When this racing quadcopter lands upside down, its motors must be able to flip it back. The piece on its nose makes it rest at a slant and takes the landing.

Datum: frame middle on the roof plate's top face; x forward, z up.
- Held by two M3 screws at (24.5, ±14), under 7.5 mm washers with a flat face 7.1 mm across.
- Motor shafts end up to 8 mm above the datum face. The piece must stand well beyond them, but no higher than 28 mm, for the carrying case.
- The roof's nose has points at x = 39.5, y = ±8.6, and a notch between them back to x = 24 for the camera's view. Keep within that outline, because propellers pass 3 mm away.
- Loads at its top: 50 N down, 15 N sideways.
- Wet grass, hard knocks, 300 a year. No moulds, and no soft plastics are printed here.

Height comes first. The fin ends at 19.5 mm, 11.5 mm beyond the longest motor shafts, and stays well below 28 mm because sideways load grows with the lever.

It is printed solid in PA12, fin up, so that the face on the roof comes out flat. The oval tip is 2 × 1.7 mm, where 50 N gives 19 MPa. Lower down the fin thickens to 5.3 mm, and 15 N sideways stays under 10 MPa. Its foot then spreads to 14 mm wide and blends into a 1.5 mm cap, which carries the load out to the screws. I expect that thin cap to be the limit under the sideways push, so it needs a test.

The cap follows the roof's nose and notch, and tapers to a point behind the fin. Its 3.4 mm holes have lead-ins. The washers bear on only 27 mm² of nylon each, so these screws are tightened lightly, to 0.25 N m.

The model, in FreeCAD:

```python
"""Fin cap."""

import math

import FreeCAD as App
import Part
from FreeCAD import Vector

STANDOFF_X, STANDOFF_Y = 24.5, 14  # posts under the roof, which take the screws
LEAD_IN = 0.3  # at the mouths that the screws enter
CAP_T = 1.5
EAR_R = 4.4  # round each standoff
SPIKE_X, SPIKE_Y, SPIKE_LAND = 39.5, 8.6, 0.8
SPIKE_FLANK_ANGLE = 36  # where the flank leaves the front ear
TOP_NOTCH = [(24, 0), (27, 4.9)]  # root and shoulder of the notch between the spikes
CAP_BACK_ANGLE = 140  # where the cap's edge leaves the ear
CAP_POINT_X, CAP_POINT_HALF = 4.4, 0.5
CAP_SIDE = (12, 6.6)
CAP_HOLE = 3.4
FIN = [  # height, trailing edge, leading edge, thickness
    (CAP_T, 3.4, 23.6, 14),
    (2.2, 4.8, 21.6, 9.8),
    (3.6, 5.5, 19.7, 6.8),
    (6, 5.6, 17.8, 5.3),
    (10, 5.6, 16.1, 4.6),
    (13.5, 5.6, 14.1, 4),
    (17, 5.6, 10.9, 3.1),
    (19.5, 5.8, 7.8, 1.7),
]
FRONT_STANDOFFS = [(STANDOFF_X, sy * STANDOFF_Y) for sy in (1, -1)]


def ear_point(x, angle):
    """A point on the ear round the left standoff at x."""
    a = math.radians(angle)
    return Vector(x + EAR_R * math.cos(a), STANDOFF_Y + EAR_R * math.sin(a), 0)


def ear_way(angle):
    """The ear's direction there, anticlockwise."""
    a = math.radians(angle)
    return Vector(-math.sin(a), math.cos(a), 0)


def ear_arc(x, start, end):
    return Part.Arc(ear_point(x, start), ear_point(x, (start + end) / 2), ear_point(x, end)).toShape()


def tangent_arc(start, end, tangent):
    """An arc that leaves start along the unit vector tangent."""
    chord = end - start
    way = chord * (1 / chord.Length)
    middle = start + (tangent + way) * (chord.Length / 2 / (1 + tangent.dot(way)))
    return Part.Arc(start, middle, end).toShape()


def cap_outline():
    """The cap's outline: notch, spikes, flanks, ears and back."""
    root, shoulder = [Vector(x, y, 0) for x, y in TOP_NOTCH]
    inner = Vector(SPIKE_X, SPIKE_Y - SPIKE_LAND / 2, 0)
    outer = Vector(SPIKE_X, SPIKE_Y + SPIKE_LAND / 2, 0)
    point = Vector(CAP_POINT_X, CAP_POINT_HALF, 0)
    throat = Part.Arc(Vector(shoulder.x, -shoulder.y, 0), root, shoulder).toShape()
    left = [
        tangent_arc(shoulder, inner, throat.tangentAt(throat.LastParameter)),
        Part.LineSegment(inner, outer).toShape(),
        tangent_arc(ear_point(STANDOFF_X, SPIKE_FLANK_ANGLE), outer, ear_way(SPIKE_FLANK_ANGLE) * -1),
        ear_arc(STANDOFF_X, SPIKE_FLANK_ANGLE, CAP_BACK_ANGLE),
        Part.Arc(ear_point(STANDOFF_X, CAP_BACK_ANGLE), Vector(*CAP_SIDE, 0), point).toShape(),
    ]
    back = Part.LineSegment(point, Vector(CAP_POINT_X, -CAP_POINT_HALF, 0)).toShape()
    right = [edge.mirror(Vector(0, 0, 0), Vector(0, 1, 0)) for edge in reversed(left)]
    return Part.Wire([throat] + left + [back] + right)


cap = Part.makeCylinder(SPIKE_X + SPIKE_Y, CAP_T)  # trimmed to the nose's outline together with the fin

# The fin props an overturned craft at a slant, so that its motors can flip it back; its foot blends out to the cap's edge
sections = []
for height, trailing, leading, thickness in FIN:
    centre = Vector((trailing + leading) / 2, 0, height)
    ellipse = Part.Ellipse(centre, (leading - trailing) / 2, thickness / 2)
    sections.append(Part.Wire(ellipse.toShape()))
fin = Part.makeLoft(sections, True, False, False, 8)
cap = cap.fuse(fin)

cap = cap.common(Part.Face(cap_outline()).extrude(Vector(0, 0, FIN[-1][0] + CAP_T)))

for x, y in FRONT_STANDOFFS:
    cap = cap.cut(Part.makeCylinder(CAP_HOLE / 2, CAP_T + 2, Vector(x, y, -1)))
    cap = cap.cut(Part.makeCone(CAP_HOLE / 2, CAP_HOLE / 2 + LEAD_IN, LEAD_IN, Vector(x, y, CAP_T - LEAD_IN)))

result = cap
Part.show(result)
```
